- A ring around one 2 inch propeller of a small quadcopter, to guard the tips and guide the air. All four positions should take the same part: 12,000 a year.
- It is clamped between a 14 mm motor and a 2 mm arm plate by four M2 x 6 screws on a 9 mm circle, at 45° to the line along which the wires leave. The screws need 2 mm of thread in the motor.
- The shaft's end, 3 mm across with its clip, stands 1.6 mm out below the motor.
- The propeller is 50.7 mm across. From the motor's underside, its tips sweep 12.9 to 13.8 mm up and its hub ends at 15.7.
- Three 0.9 mm wires leave the motor's side and must get down to the arm.
- The next duct's axis is 61.5 mm away.
- On one side a USB plug passes beneath, its top 13.7 mm above the arm.
- It meets walls and furniture, and must be light.

Knocks call for a tough plastic and the volume for a mould, so this is polycarbonate with a 1 mm wall.

The screws leave 2 mm for the hub, so the shaft's end stays inside the hub's 4.2 mm centre hole. The bore opens upward at 3° and clears the blade tips by about 1.6 mm. A bell mouth leads the air in. The lip is 59.6 mm across, so neighbours stay 1.9 mm apart.

Only the top 7.3 mm is a closed ring. It starts 14.4 mm above the arm, over the plug and below the blade tips. Three skirts tie it to three spokes, shaped as channels with ribs a little over 1 mm thick. A 5.2 mm slot in each spoke saves weight, and one of them passes the wires.

The outside and the bore widen upward, so the mould opens straight without slides. Six flats in the lip and four shallow marks on the hub are where the ejector pins push.

The model, in CadQuery:

```python
"""Duct. Heights are from the underside of its hub, which lies on the arm; the motor's underside is at z = 2. The wires leave along +x."""

import math
import cadquery as cq

M2_CLEAR = 2.2
MOUNT_PCD, MOUNT_TURN, MOUNT_CENTRE_D = 9.0, 45, 4.2  # 11xx motor face: four M2 on a 9 mm circle
DUCT_WALL, DUCT_DRAFT, SPOKE_DRAFT = 1.0, 3, 1  # the thinnest wall that fills
DUCT_HUB_D, DUCT_HUB_T = 14.4, 2.0
DUCT_FOOT_R, DUCT_LIP_R, DUCT_LIP_LAND = 26.5, 29.8, 0.7
DUCT_FOOT_Z, DUCT_SKIRT_Z, DUCT_RING_Z, DUCT_FLARE_Z, DUCT_H = 7.3, 10.7, 14.4, 18.9, 21.7
SKIRT_W, SKIRT_SLANT, SKIRT_R = 21.6, 1.4, 1.6
SPOKES, SPOKE_W, SPOKE_RIB, SPOKE_ROOT_R = 3, 8.4, 1.1, 2.0
SPOKE_SLOT_FROM, SPOKE_SLOT_TO, SPOKE_SLOT_W, SPOKE_SLOT_R = 7.6, 22.4, 5.2, 2.4
LIP_PADS, LIP_PAD_D, LIP_PAD_R, LIP_PAD_Z = 6, 1.5, 28.4, 21.3  # flats in the bell mouth, on which the ejector pins push
HUB_MARKS, HUB_MARK_D, HUB_MARK_R, HUB_MARK_DEPTH = 4, 3.0, 5.0, 0.1


def turned(points):
    """An (r, z) polygon, revolved about z."""
    return cq.Workplane("XZ").polyline(points).close().revolve(360, (0, 0, 0), (0, 1, 0))


def duct_bore(z):
    """Radius of the duct's drafted bore at height z."""
    return DUCT_FOOT_R + (z - DUCT_FOOT_Z) * math.tan(math.radians(DUCT_DRAFT))


def flare_middle(start, end):
    """Middle of the arc that leaves start along the drafted wall and ends at end."""
    dr, dz = end[0] - start[0], end[1] - start[1]
    draft, chord = math.radians(DUCT_DRAFT), math.atan2(dr, dz)
    reach = math.hypot(dr, dz) / 2 / math.cos((chord - draft) / 2)
    way = (chord + draft) / 2
    return start[0] + reach * math.sin(way), start[1] + reach * math.cos(way)


def duct_body():
    """Hub, dished web, wall and bell-mouthed lip in one turn, before the air is cut out between the spokes."""
    hub, foot, floor = DUCT_HUB_D / 2, (DUCT_FOOT_R + DUCT_WALL, DUCT_FOOT_Z), DUCT_FOOT_Z + DUCT_WALL * 0.75
    flare_inner, flare_outer = (duct_bore(DUCT_FLARE_Z), DUCT_FLARE_Z), (duct_bore(DUCT_FLARE_Z) + DUCT_WALL, DUCT_FLARE_Z)
    lip_under, lip_top, crest = (DUCT_LIP_R, DUCT_H - DUCT_LIP_LAND), (DUCT_LIP_R, DUCT_H), (DUCT_LIP_R - DUCT_LIP_LAND, DUCT_H)
    return (
        cq.Workplane("XZ")
        .moveTo(*flare_inner)
        .lineTo(duct_bore(floor), floor)
        .lineTo(hub - 0.3, DUCT_WALL)
        .lineTo(hub - 0.3, DUCT_HUB_T)
        .lineTo(0, DUCT_HUB_T)
        .lineTo(0, 0)
        .lineTo(hub, 0)
        .lineTo(*foot)
        .lineTo(*flare_outer)
        .threePointArc(flare_middle(flare_outer, lip_under), lip_under)
        .lineTo(*lip_top)
        .lineTo(*crest)
        .threePointArc(flare_middle(flare_inner, crest), flare_inner)
        .close()
        .revolve(360, (0, 0, 0), (0, 1, 0))
    )


def duct_rib_line():
    """Top of the spokes' ribs, from the hub to the middle of the wall."""
    return [(DUCT_HUB_D / 2 - 0.3, DUCT_HUB_T), (duct_bore(DUCT_SKIRT_Z) + DUCT_WALL / 2, DUCT_SKIRT_Z - 0.1)]


def duct_troughs():
    """Plan of the three troughs between the ribs."""
    return (
        cq.Sketch()
        .parray(DUCT_LIP_R / 2 + 2, 0, 360, SPOKES)
        .rect(DUCT_LIP_R, SPOKE_W - 2 * SPOKE_RIB)
        .reset()
        .clean()
    )


def duct_openings():
    """Plan of the spokes' slots and the hub's holes."""
    return (
        cq.Sketch()
        .parray((SPOKE_SLOT_FROM + SPOKE_SLOT_TO) / 2, 0, 360, SPOKES)
        .rect(SPOKE_SLOT_TO - SPOKE_SLOT_FROM, SPOKE_SLOT_W)
        .reset()
        .vertices()
        .fillet(SPOKE_SLOT_R)
        .reset()
        .circle(MOUNT_CENTRE_D / 2)
        .parray(MOUNT_PCD / 2, MOUNT_TURN, 360, 4)
        .circle(M2_CLEAR / 2)
        .reset()
    )


def duct_envelope():
    """What stays of the turned shape: a drafted star of spokes, a skirt over each spoke, and the closed ring."""
    hub = DUCT_HUB_D / 2
    star = (
        cq.Sketch()
        .circle(hub - 0.1)
        .parray(DUCT_LIP_R / 2, 0, 360, SPOKES)
        .rect(DUCT_LIP_R, SPOKE_W)
        .reset()
        .clean()
        .vertices(cq.selectors.BoxSelector((-hub, -hub, -1), (hub, hub, 1)))
        .fillet(SPOKE_ROOT_R)
        .reset()
    )
    envelope = (
        cq.Workplane("XY", origin=(0, 0, -0.5))
        .placeSketch(star)
        .extrude(DUCT_SKIRT_Z + 1, taper=-SPOKE_DRAFT)
    )

    half = [(SKIRT_W / 2, DUCT_SKIRT_Z), (SKIRT_W / 2 + SKIRT_SLANT, DUCT_RING_Z),
            (SKIRT_W / 2 + 4, DUCT_RING_Z), (SKIRT_W / 2 + 4, DUCT_RING_Z + 1)]
    outline = half + [(-x, y) for x, y in reversed(half)]
    reach = SKIRT_W / 2 + SKIRT_SLANT + 1
    profile = (
        cq.Sketch()
        .polygon(outline + outline[:1])
        .vertices(cq.selectors.BoxSelector((-reach, 0, -1), (reach, DUCT_H, 1)))
        .fillet(SKIRT_R)
        .reset()
    )
    skirt = cq.Workplane("YZ", origin=(DUCT_LIP_R / 1.5, 0, 0)).placeSketch(profile).extrude(DUCT_LIP_R / 2.5)
    for k in range(SPOKES):
        envelope = envelope.union(skirt.rotate((0, 0, 0), (0, 0, 1), k * 360 / SPOKES))

    ring = cq.Workplane("XY", origin=(0, 0, DUCT_RING_Z)).circle(DUCT_LIP_R + 6).extrude(DUCT_H)
    return envelope.union(ring)


def duct_lip_pads():
    """The ejectors' flats, down to the middle of the flared wall."""
    middle = [(0, DUCT_FLARE_Z), (duct_bore(DUCT_FLARE_Z), DUCT_FLARE_Z), (DUCT_LIP_R - DUCT_LIP_LAND / 2, DUCT_H - DUCT_LIP_LAND / 2), (0, DUCT_H)]
    return (
        cq.Workplane("XY", origin=(0, 0, DUCT_FLARE_Z))
        .polarArray(LIP_PAD_R, 0, 360, LIP_PADS)
        .circle(LIP_PAD_D / 2)
        .extrude(LIP_PAD_Z - DUCT_FLARE_Z)
        .intersect(turned(middle))
    )


def duct_hub_marks():
    """Where the ejectors stand into the hub, between the screw holes."""
    return (
        cq.Workplane("XY", origin=(0, 0, DUCT_HUB_T - HUB_MARK_DEPTH))
        .polarArray(HUB_MARK_R, 0, 360, HUB_MARKS)
        .circle(HUB_MARK_D / 2)
        .extrude(HUB_MARK_DEPTH)
    )


def make_duct():
    root, tip = duct_rib_line()
    ribs = turned([root, tip, (tip[0] - 0.1, DUCT_FOOT_Z + 0.3), (root[0], DUCT_WALL / 2)]).cut(
        cq.Workplane("XY").placeSketch(duct_troughs()).extrude(DUCT_H)
    )
    return (
        duct_body()
        .union(ribs)
        .intersect(duct_envelope())
        .cut(cq.Workplane("XY").placeSketch(duct_openings()).extrude(DUCT_RING_Z))
        .union(duct_lip_pads())
        .cut(duct_hub_marks())
    )


result = make_duct()
```
